- Seals a plastic cap to a robot joint's housing against dust and splashes.
- Both faces lie in a plane tilted 15° from square to the joint's axis, so every circle about the axis shows in it as an ellipse, longer by 1/cos 15° one way.
- Cap: a flat recess 2 mm deep, with an outer wall at radius 48.8 mm about the axis. Its floor runs in to about radius 47.
- Housing: a flat face from radius 46 outward.
- Three ribs on the cap pass inside the gasket, at radius 45.85 and less; one of them lies on the ellipse's short axis.
- The cap's lip meets the housing, so the closed gap is always 2 mm.
- Opened now and then for service; the gasket should stay with the cap.
- 5 to 40 °C.
- 1,200 a year.

The gap is fixed and the cap is thin plastic, so the seal must be soft: a solid rubber ring would bow the cap between its screws. I choose self-adhesive closed-cell EPDM foam, 3 mm thick, which the 2 mm gap squeezes by a third. The adhesive keeps it in the cap during service.

Because the seam is tilted, the ring is cut as an ellipse, 101.0 × 97.6 mm outside; a round ring would have to be pulled out by some 0.9 mm at each end as it is stuck down, and an oval die costs no more. A steel-rule die cuts it flat from sheet.

It is 2.9 mm wide. That fills the recess to its outer wall and ends at 45.9 mm on the short axis, just outside the rib there. About 1.7 mm of the width bears on the recess's floor; the rest overhangs inward.

The part in CadQuery (millimetres):

```python
"""Large cap gasket. Self-adhesive closed-cell EPDM foam in the cap's rebate; drawn free, and squeezed by a third.

Drawn flat about its own centre: x is the ellipse's long axis, z is square to the seam and not along the joint's axis, and the adhesive is on the top face.
"""

import math
import cadquery as cq

BARREL_STEP = 0.5
SEAM_SLOPE = 15
CAP_GASKET = 3
CAP_GASKET_W = 2.9


def cos(degrees):
    return math.cos(math.radians(degrees))


d = 97  # at the mouth and the branch

r = d / 2 + BARREL_STEP - 0.2
gasket = (
    cq.Workplane("XY")
    .ellipse(r / cos(SEAM_SLOPE), r)
    .ellipse(r / cos(SEAM_SLOPE) - CAP_GASKET_W, r - CAP_GASKET_W)
    .extrude(CAP_GASKET)
)

result = gasket
```
